A drone's battery is strapped into a printed holder. Something has to lie between them so that the pack neither slides about in flight nor rests on hard edges. Datum: centre of the holder's floor, y lengthwise.

What is fixed:
- The floor is flat. Ribs 2.4 mm high cross it from y = 22 outward, at both ends.
- Strap slots begin at x = ±16.5, near the middle, and must stay open.
- The pack is 35 x 72 mm, weighs 115 g, and is changed every few minutes of flying.
- The pack may stand at most 4.4 mm off the floor, or the strap under it touches the ground before the holder does.

The part stays in the holder when the pack comes out. Five a year.

The height is nearly settled by its neighbours: more than the ribs' 2.4 mm, at most 4.4 mm. I take 4 mm foam. The pack then rides 1.6 mm above the ribs, which leaves the foam room to squash under the strap before anything hard touches.

Foam also grips the pack's film far better than bare plastic, and the strap's pull supplies the pressure. An adhesive back keeps it in the holder through all the pack changes.

The outline is 28 x 42 mm. That leaves 1 mm to the rib at each end and 2.5 mm to the strap slots on each side. The corners have a 3 mm radius. It is laser-cut from sheet, which needs no die for five a year.

CAD program (CadQuery, mm):

```python
"""Grip pad."""

import cadquery as cq

GRIP_W, GRIP_L, GRIP_T, GRIP_CORNER = 28, 42, 4, 3

result = (
    cq.Workplane("XY")
    .rect(GRIP_W, GRIP_L)
    .extrude(GRIP_T)
    .edges("|Z")
    .fillet(GRIP_CORNER)
)
```
